In a robot arm's joint, a frameless motor drives a strain-wave gear. This part holds the stator, the rotor's rear bearing and the brake, all true to one axis. 60 a year. Distances start at the part's face on the gear's side and run away from the gear.

- A front plate closes that face and enters the stator's bore by 2 mm.
- Twelve M4 screws on a 102 mm circle, the first at 15°, clamp the part's edge against a housing shelf 4 mm behind the face. The housing is 110 mm in bore before the shelf and 93 mm behind it.
- Stator: 85 mm outside, from 3 to 27 mm, bonded in.
- Bearing: 30 × 42 × 7 mm, from 28 to 35 mm, with a 1 mm shim behind it.
- Brake: a ring, 70 mm outside, notched for the three pillars, on a face at 37.5 mm. Three M3 screws on a 63 mm circle, the first at 0°.
- Three M3 pillars on a 66 mm circle, the first at 60°.
- The motor's plug needs an opening of 14 × 6 mm and must pass outside the brake.
- Brake torque: 2.5 N m.

Rotor and stator run with a small air gap, so the stator's bore and the bearing's seat must share an axis. A turned cup gives that: both are bored in one chucking. I use 6061, which is light and leads the motor's heat into the housing.

The bore is 85.06 mm, which leaves a thin bond line, and a 2 mm ledge at its end stops the stator. With a 91 mm outside the wall is 3 mm, and the can clears the shelf's bore by 1 mm all round. A flange 4 mm thick and 109.8 mm across takes the twelve screws.

The floor is 9.5 mm thick. It holds the 42 mm bearing seat, a lip behind the shim, and threads for brake and pillars. A 14 × 6 mm slot sits 39 mm from the axis, so it begins 1 mm outside the brake, which needs no notch for the plug.

The part in CadQuery (millimetres):

```python
"""Shoulder motor can. Here z starts at the housing's face, so the part's face on the gear's side lies at z = 21."""

import cadquery as cq

LEAD_SLOT = (14, 6)
PROUD = 3
GLUE = 0.06


class Size:
    """One size of double-joint module. A drive's z runs along its axis into the housing, from the housing's face."""

    def __init__(self, gear, bolts, screws, motor, bearing, brake, board):
        self.gear = gear  # strain-wave gear: size, outside, circular spline, flexspline, width of the roller race
        self.bolts = bolts  # thread, circle in the housing, circle on the output, length of both screws
        self.screws = screws  # how many hold the gear in the housing, and how many its output
        self.motor = motor  # stator outside and length, rotor outside and bore, watts
        self.bearing = bearing  # number, bore, outside, width
        self.brake = brake  # outside, length, screw length, N m
        self.board = board  # drive board: outside, centre hole, pillar circle, pillar length, angle of the leads' notch

    screw = property(lambda s: s.bolts[0])
    hat = property(lambda s: s.gear[4] - PROUD)
    plate = property(lambda s: s.hat + 3)
    can = property(lambda s: s.plate + 3)
    shelf = property(lambda s: s.can + 4)
    stator = property(lambda s: s.can + 3)
    rear = property(lambda s: s.stator + s.motor[1] + 1)
    lip = property(lambda s: s.rear + s.bearing[3] + 1)
    stud = property(lambda s: max(s.bearing[3], 5))  # depth of a pillar's thread
    back = property(lambda s: s.rear + s.stud + 2.5)
    can_d = property(lambda s: s.motor[0] + 6)


SHOULDER = Size(
    gear=(25, 110, 85, 63, 18),
    bolts=(4, 102, 77, 35, 20),
    screws=(12, 16),
    motor=(85, 24, 53, 36, 400),
    bearing=(6806, 30, 42, 7),
    brake=(70, 14, 30, 2.5),
    board=(76, 14, 66, 35, 136),
)
CLEAR = {3: 3.4, 4: 4.5, 5: 5.5, 6: 6.6, 8: 9, 10: 11}
PITCH = {3: 0.5, 4: 0.7, 5: 0.8, 6: 1, 8: 1.25, 10: 1.5}
TAP_DRILL = {3: 2.5, 4: 3.3, 5: 4.2, 6: 5, 8: 6.8, 10: 8.5}


def half_section(*points):
    """A turned part's half section through (radius, z), or (radius, z, chamfer) where the corner is broken."""
    corners = []
    for k, p in enumerate(points):
        here = cq.Vector(p[0], p[1])
        if len(p) > 2:
            for q in (points[k - 1], points[(k + 1) % len(points)]):
                corners.append(here + (cq.Vector(q[0], q[1]) - here).normalized() * p[2])
        else:
            corners.append(here)
    return cq.Workplane("XZ").polyline([(c.x, c.y) for c in corners]).close()


def tapped(m, depth):
    """The cutter for a tapped hole that runs toward -z from the origin."""
    core, floor = TAP_DRILL[m] / 2, -depth - 2.5 * PITCH[m]
    profile = half_section((0, 0.5), (m / 2, 0.5), (m / 2, -depth), (core, -depth), (core, floor), (0, floor - 0.6 * core))
    return profile.revolve(360, (0, 0, 0), (0, 1, 0)).val()


def make_motor_can(s):
    bore, seat, step, lip = (s.motor[0] + GLUE) / 2, s.bearing[2] / 2, s.rear - 1, s.lip
    shelf = cq.Workplane("XY", origin=(0, 0, s.shelf))
    back = cq.Workplane("XY", origin=(0, 0, s.back))

    can = half_section(
        (bore, s.can, 0.5),
        (s.gear[1] / 2 - 0.1, s.can, 0.3),
        (s.gear[1] / 2 - 0.1, s.shelf, 0.6),
        (s.can_d / 2, s.shelf),
        (s.can_d / 2, s.back, 0.5),
        (seat - 2.5, s.back, 0.3),
        (seat - 2.5, lip),
        (seat, lip),
        (seat, s.rear, 0.4),
        (bore - 2, s.rear),
        (bore - 2, step),
        (bore, step),
    ).revolve(360, (0, 0, 0), (0, 1, 0))

    # gear holes
    can = (
        can.copyWorkplane(shelf)
        .polarArray(s.bolts[1] / 2, 180 / s.screws[0], 360, s.screws[0])
        .hole(CLEAR[s.screw], s.shelf - s.can + 1)
    )

    # brake holes
    can = (
        can.copyWorkplane(back)
        .polarArray((s.brake[0] - 7) / 2, 0, 360, 3)
        .hole(3, s.back - s.rear + 0.5)
    )

    # pillars
    thread = tapped(3, s.stud)
    can = can.cut(
        back.polarArray(s.board[2] / 2, 60, 360, 3).eachpoint(lambda loc: thread.moved(loc), True)
    )

    # lead hole
    lead_y = (s.motor[0] - LEAD_SLOT[1] - 1) / 2
    return can.copyWorkplane(back).center(0, lead_y).slot2D(*LEAD_SLOT).cutBlind(step - s.back)


result = make_motor_can(SHOULDER)
```
